- This wall closes one long side of an indoor cart and turns the rear corner. Two drawers come out through it.
- Datum: the floor under the cart's centre; x to the rear, the wall on the -y side. Its outside lies at y = -244 and, behind, at x = 274; the corner is R76 outside.
- Rim grooves 3.4 wide hold it above and below, with floors at z = 84 and 716. The rims are screwed to aluminium plates.
- A post's slot, 3.4 wide and 4 deep, takes the front edge; its floor is at x = -268.
- Drawer fronts: 394 × 162.5, top corners R18, centred on x = -58.5, lower edges at z = 293 and 457.
- A rear cover laps over it from y = -166 and needs an opening up to y = -140. Its M4 screws sit at y = -154, z = 115, 305, 495 and 685, and turn into a tapped aluminium strip, 20 × 4 × 610, glued inside the wall.
- Knocks from beds; room temperature may swing by 20 K. 50 a year.

Side and rear corner are one sheet, so there is no seam at the corner that gets knocked. I use 3 mm ABS: it fits the 3.4 grooves, is routed flat with all its openings, and bends hot round a simple former to R76 outside.

ABS grows by about 631 × 0.00008 × 20 = 1.0 mm over 20 K. The wall is therefore 631 high and stands on the lower groove's floor with 1 mm free above. The front edge keeps 0.5 from the floor of its slot. Lengthwise the wall grows 541.5 × 0.00008 × 20 = 0.87 mm and the aluminium plates 541.5 × 0.000023 × 20 = 0.25; the 0.62 between them just fits into that 0.5 and the 0.2 of play in the rear groove.

One opening serves both drawers. It is 397 × 329.5, which leaves 1.5 round the fronts, and its upper corners are R19.5 to keep that gap even. Only at the lower front's rounded top corners does the gap widen, to a hole about 8 across on either side. In front of the opening only 10.5 mm of sheet remains. That strip is weak until the post holds it, so the wall has to be handled with care.

The sheet ends at y = -140 behind, with four Ø4.5 holes for the cover's screws.

The model, in FreeCAD:

```python
"""Drawer wall."""

import math
import FreeCAD as App
import Part
from FreeCAD import Vector

LENGTH, WIDTH, DECK_Z, GROUND = 580, 520, 750, 50
RIM_H = 40
TAIL_R = 92  # rear corners of the rims in plan
PROUD, WALL = 16, 3  # the rims stand proud of the walls
GROOVE = 6
WALL_PLAY = 1
SIDE_Y, END_X = WIDTH / 2 - PROUD, LENGTH / 2 - PROUD
WALL_Z0, WALL_Z1 = GROUND + RIM_H - GROOVE, DECK_Z - RIM_H + GROOVE - WALL_PLAY
POST = 16
POST_X = -280
POST_SLOT = 4
HATCH_Y = 140
COVER_SCREW_Y = 154
COVER_SCREW_Z = (115, 305, 495, 685)
FRAME_X = (-249, 132)
DRAWER_X = sum(FRAME_X) / 2
FRONT_W = 394
FRONT_H = 162.5
FRONT_R = 18
FRONT_GAP = 1.5
DRAWER_Z = (293, 293 + FRONT_H + FRONT_GAP)  # lower edges
CLEARANCE = {2: 2.4, 2.5: 2.9, 3: 3.4, 4: 4.5, 5: 5.5, 6: 6.6, 10: 10.5}
X, Z = Vector(1, 0, 0), Vector(0, 0, 1)

WALL_X = POST_X + POST - POST_SLOT + WALL_PLAY / 2
OPENING = (FRONT_W + 2 * FRONT_GAP, 2 * FRONT_H + 3 * FRONT_GAP)


def side_wall(side):
    """One long side and its rear corner, up to the service opening."""
    r_out = TAIL_R - PROUD
    r_in = r_out - WALL
    cx, cy = END_X - r_out, SIDE_Y - r_out  # centre of the rear corner

    def at(x, y):
        return Vector(x, side * y, WALL_Z0)

    def corner(r):
        d = r * math.sqrt(0.5)
        return Part.Arc(at(cx, cy + r), at(cx + d, cy + d), at(cx + r, cy)).toShape()

    outline = Part.Wire([
        Part.makeLine(at(WALL_X, SIDE_Y), at(cx, SIDE_Y)),
        corner(r_out),
        Part.makeLine(at(END_X, cy), at(END_X, HATCH_Y)),
        Part.makeLine(at(END_X, HATCH_Y), at(END_X - WALL, HATCH_Y)),
        Part.makeLine(at(END_X - WALL, HATCH_Y), at(END_X - WALL, cy)),
        corner(r_in),
        Part.makeLine(at(cx, SIDE_Y - WALL), at(WALL_X, SIDE_Y - WALL)),
        Part.makeLine(at(WALL_X, SIDE_Y - WALL), at(WALL_X, SIDE_Y)),
    ])
    wall = Part.Face(outline).extrude(Z * (WALL_Z1 - WALL_Z0))
    screws = [
        Part.makeCylinder(CLEARANCE[4] / 2, WALL, Vector(END_X - WALL, side * COVER_SCREW_Y, z), X)
        for z in COVER_SCREW_Z
    ]
    return wall.cut(screws)


def round_topped(width, high, r):
    s = Part.makeBox(width, WALL, high, Vector(-width / 2, 0, 0))
    s = s.makeFillet(r, [e for e in s.Edges
                         if abs(e.Length - WALL) < 1e-4 and e.CenterOfMass.z > high / 2])
    return s.makeFillet(2, [e for e in s.Edges
                            if abs(e.Length - WALL) < 1e-4 and e.CenterOfMass.z < 1e-4])


opening = round_topped(*OPENING, FRONT_R + FRONT_GAP)
opening.translate(Vector(DRAWER_X, -SIDE_Y, DRAWER_Z[0] - FRONT_GAP))

result = side_wall(-1).cut(opening)
Part.show(result)
```
